A robot's thin plastic side panel needs a backing that its screws can hold in. The datum is the panel's flat inner face; x runs along the robot, z up from the floor, in mm.

- Panel screws, M3 countersunk, reach 5 behind that face at (−214, 346), (−151, 355), (−13, 357), (129, 355), (228, 336), (187, 296), (−157, 296) and (−155, 56).
- Four M4 standoffs at x −156 and 185, z 240 and 326, end 4 behind the face.
- The panel bulges inward 8 within x −136 to 168, z 200 to 334, and 18 within x −136 to 186, below z 180.
- A turning wheel, with the screw in its axle's end, comes to 27 behind the face near (−150, 100).
- Hands lean on the panel: allow 20 N at the lowest screw.
- 50 needed yearly, for dry indoor use.

The standoffs leave exactly 4 mm, so the frame is a flat 4 mm plate of 5052, cut by laser. That gives the M3 screws eight turns of thread without loose nuts. The M4 screws into the standoffs are countersunk, so the panel lies flat over them.

Its shape follows the panel's bulges. A top bar runs above the upper one. A front leg, 28 mm wide, passes ahead of both, from z 342 down to 44. The rear leg is 26 mm wide and stops at z 228, above the larger bulge.

The front leg hangs free below its last standoff. A push of 20 N at the lowest screw, 184 mm further down, bends it about 6 mm. The wheel is 23 mm behind it, so they don't touch, but the panel will feel soft there.

The model, in FreeCAD:

```python
"""Left panel frame. y = 0 is the robot's middle: the panel's inner face lies at y = -292, and "behind" it is toward +y."""

import math

import FreeCAD as App
import Part
from FreeCAD import Vector

WALL = 3
HALF_W = 295
PANEL_HOLES = [(-214, 346), (-151, 355), (-13, 357), (129, 355), (228, 336), (187, 296), (-157, 296), (-155, 56)]
PANEL_FRAME_T, PANEL_STAYS = 4, [(-156, 326), (-156, 240), (185, 326), (185, 240)]
CLEAR = {3: 3.4, 4: 4.5, 5: 5.5, 6: 6.6, 8: 9}  # ISO 273 medium
INWARD = Vector(0, 1, 0)


def left(y, points):
    """Points (x, z) on the upright plane y to the left of the middle."""
    return [Vector(x, -y, z) for x, z in points]


PANEL_IN = HALF_W - WALL
PANEL_SCREWS = left(HALF_W, PANEL_HOLES)
PANEL_STAY_AT = left(PANEL_IN, PANEL_STAYS)


def outline(y, corners):
    """A closed outline through corners (u, v, fillet)."""
    points = left(y, [(u, v) for u, v, radius in corners])
    arcs = []
    for k, (u, v, radius) in enumerate(corners):
        p = points[k]
        a = (points[k - 1] - p).normalize()
        b = (points[(k + 1) % len(points)] - p).normalize()
        half = a.getAngle(b) / 2
        reach = radius / math.tan(half)
        middle = p + (a + b).normalize() * (radius / math.sin(half) - radius)
        arcs.append((p + a * reach, middle, p + b * reach))
    edges = []
    for arc, following in zip(arcs, [*arcs[1:], arcs[0]]):
        edges.append(Part.Arc(*arc).toShape())
        edges.append(Part.LineSegment(arc[2], following[0]).toShape())
    return Part.Face(Part.Wire(edges))


def drilled(places, d, depth):
    return [Part.makeCylinder(d / 2, depth, p, INWARD) for p in places]


def sunk(places, size, depth):
    """Clearance holes with the countersink of ISO 10642."""
    sinks = [Part.makeCone(1.12 * size, 0, 1.12 * size, p, INWARD) for p in places]
    return drilled(places, CLEAR.get(size, size + 0.3), depth) + sinks


edge = [(-170, 44, 8), (-142, 44, 8), (-142, 342, 8), (172, 342, 8), (172, 228, 8), (198, 228, 8), (198, 326, 8), (238, 326, 4), (238, 341, 4), (182, 364, 30),
        (-176, 364, 40), (-222, 351, 3), (-222, 339, 3), (-170, 339, 6)]
part = outline(PANEL_IN, edge).extrude(INWARD * PANEL_FRAME_T)
for tool in drilled(PANEL_SCREWS, 3, 8) + sunk(PANEL_STAY_AT, 4, PANEL_FRAME_T):
    part = part.cut(tool)

result = part.removeSplitter()
Part.show(result)
```
